Needed: the stub axle for the driven half of a split wheel on a line-crawling robot. The wheel parts at its middle plane whenever the robot lets go of the line. All distances run outward from that plane.

- The wheel's hub has a 12 mm bore and ends at 12 mm, in a recess 36 mm wide and 5 mm deep. Three M4 screws come through it on a 26 mm circle.
- Two 6001 bearings (12 x 28 x 8) fill 21 to 37 mm.
- A mitre gear, bore 12 with a 4 mm keyway, fills 37 to 53 mm and must be held endways.
- The other half has a 10 mm bush from 0.75 to 8.75 mm beyond the plane. The axle has to find its way in as the wheel shuts, and must end before 9 mm.

Load is 400 N at the plane, and 8 N m from the gear. The wheel works in rain. Three per robot, 15 a year.

Taken alone, this half bends the axle most at the first bearing: 400 N × 25 mm = 10 N m, which is 59 MPa in 12 mm. Stainless 303 carries that, stands rain and turns freely. The piece is turned from both ends; flange holes and keyseat follow on the mill.

A 34 x 5 mm flange with three M4 threads takes the hub, and an 11.96 mm pilot centres it. Behind the flange a 17 mm boss backs the bearing's inner ring without touching the seal.

The 12 mm seat runs on to 52.8 mm, 0.2 mm short of the gear's end, so that a washer and an M5 screw in the axle's end clamp gear and rings together. The keyseat is 12 mm long: 8 N m / 6 mm = 1,333 N on 8 x 2.5 mm is 67 MPa.

The nose is 9.96 mm, reaches 8.5 mm past the plane, and has a 1.5 mm chamfer to find the bush.

CAD program (build123d, mm):

```python
"""Drive axle."""

import math
from build123d import *

PITCH = {3: 0.5, 4: 0.7, 5: 0.8, 6: 1, 8: 1.25}
LEAD_IN = 0.5
RUN = 0.04
PIN_D = 10
PIN_THREAD = (5, 8.5)
KEY_L = 20
MITRE_KEYWAY = (4, 1.8)
NOSE_L = 8.5
AXLE_D, AXLE_FLANGE_Y, AXLE_CIRCLE, AXLE_SHOULDER = 12, 12, 26, 21
CUP_END = 37
MITRE_TOE = 16
AXLE_KEY_L = 12


def sin(degrees):
    return math.sin(math.radians(degrees))


def cos(degrees):
    return math.cos(math.radians(degrees))


def polar(r, degrees):
    return r * cos(degrees), r * sin(degrees)


DOWN = (Align.CENTER, Align.CENTER, Align.MAX)
CUT = Mode.SUBTRACT


def drilled(d, depth):
    Cylinder(d / 2, depth, align=DOWN, mode=CUT)


def tapped(m, depth):
    """A blind thread, with the tap drill's hole under it."""
    drilled(m, depth)
    drilled(m - PITCH[m], depth + 2.5 * PITCH[m])


def outline(plane, corners):
    """A sketch through corners (u, v), or (u, v, radius) where one is rounded."""
    if sum(a[0] * b[1] - a[1] * b[0] for a, b in zip(corners, corners[1:] + corners[:1])) < 0:
        corners = corners[::-1]
    with BuildSketch(plane) as sketch:
        Polygon(*[c[:2] for c in corners], align=None)
        for u, v, radius in (c for c in corners if len(c) == 3):
            fillet(sketch.vertices().sort_by_distance((u, v, 0))[0], radius)
    return sketch.sketch


def turned(corners, mode=Mode.ADD):
    """Revolves corners (radius, z), or (radius, z, chamfer), about z."""
    points = []
    for before, c, after in zip(corners[-1:] + corners[:-1], corners, corners[1:] + corners[:1]):
        here = Vector(c[:2])
        points += [tuple(here + (Vector(n[:2]) - here).normalized() * c[2])[:2] for n in (before, after)] if len(c) == 3 else [c]
    revolve(outline(Plane.XZ, points), Axis.Z, mode=mode)


def keyseat(d, width, depth, z, length=KEY_L):
    """DIN 6885 seat on the +x side of a shaft."""
    with BuildSketch(Plane.YZ.offset(d / 2 - depth)) as slot, Locations((0, z)):
        SlotOverall(length, width, rotation=90)
    extrude(slot.sketch, amount=depth, mode=CUT)


def circle_of(diameter, count, first=45):
    return [polar(diameter / 2, first + 360 * k / count) for k in range(count)]


def axle(nose, end):
    """nose: the corners of its inner end, up to the pilot that centres the hub."""
    r, pilot, back = AXLE_D / 2, (AXLE_D - RUN) / 2, AXLE_FLANGE_Y + 5
    with BuildPart() as shaft:
        turned([*nose, (pilot, AXLE_FLANGE_Y), (17, AXLE_FLANGE_Y, 0.3), (17, back, 0.3), (8.5, back), (8.5, AXLE_SHOULDER), (r, AXLE_SHOULDER), (r, end, LEAD_IN), (0, end)])
        with Locations(*[(*p, back) for p in circle_of(AXLE_CIRCLE, 3, 0)]):
            drilled(4, 5)  # M4
    return shaft.part


AXLE_END, AXLE_KEY_Z = CUP_END + MITRE_TOE - 0.2, CUP_END + MITRE_TOE / 2

nose = (PIN_D - RUN) / 2
blank = axle([(0, -NOSE_L), (nose, -NOSE_L, 1.5), (nose, 1), ((AXLE_D - RUN) / 2, 1, LEAD_IN)], AXLE_END)
with BuildPart() as shaft:
    add(blank)
    keyseat(AXLE_D, MITRE_KEYWAY[0], 2.5, AXLE_KEY_Z, AXLE_KEY_L)
    with Locations((0, 0, AXLE_END)):
        tapped(*PIN_THREAD)

result = shaft.part
```
